Gas hoses run across the hollow of an outdoor fire bowl, below a steel dish that reaches 220 °C. A part is needed between them to cut the heat radiated downwards. The dish's flat underside is 513 mm across; four M6 bolts come down through it at 42 mm radius, equally spaced, with 15 mm spacers, and a 21.3 mm gas pipe comes down on the axis. The part is lowered with the dish between lugs that leave a clear circle of 658 mm. It carries only its own weight, gets wet from the dish's drain holes, and 300 are needed a year.

A plain disc does this job: it takes up the dish's radiation and passes on only part of it, while air moves through the 15 mm gap above. I make it 560 mm across, so it reaches about 23 mm past the dish's flat floor on every side and still passes the lugs with 49 mm to spare.

The material is 2 mm stainless 304, for heat and dripping water. The disc is held only near its middle, so the sheet has to carry its own overhang of 238 mm. Water runs off its edge or through the centre hole.

It is laser cut in one operation, with no bends and no tooling. Four 6.6 mm holes clear the M6 bolts. The 38 mm centre hole keeps the sheet 8 mm away from the hot pipe. The edges are deburred by hand.

The model, in CadQuery:

```python
"""Heat shield. Hangs under the dish, and keeps its radiation off the gas lines and the bowl."""

import cadquery as cq

SHEET = 2
PLATE_HOLE = 38
SHIELD_D = 560
BOLTS, BOLT_R, BOLT_HOLE = 4, 42, 6.6
ARMS = 4

result = (
    cq.Workplane("XY")
    .circle(SHIELD_D / 2)
    .circle(PLATE_HOLE / 2)
    .extrude(SHEET)
    .polarArray(BOLT_R, 180 / ARMS, 360, BOLTS)
    .circle(BOLT_HOLE / 2)
    .cutThruAll()
)
```
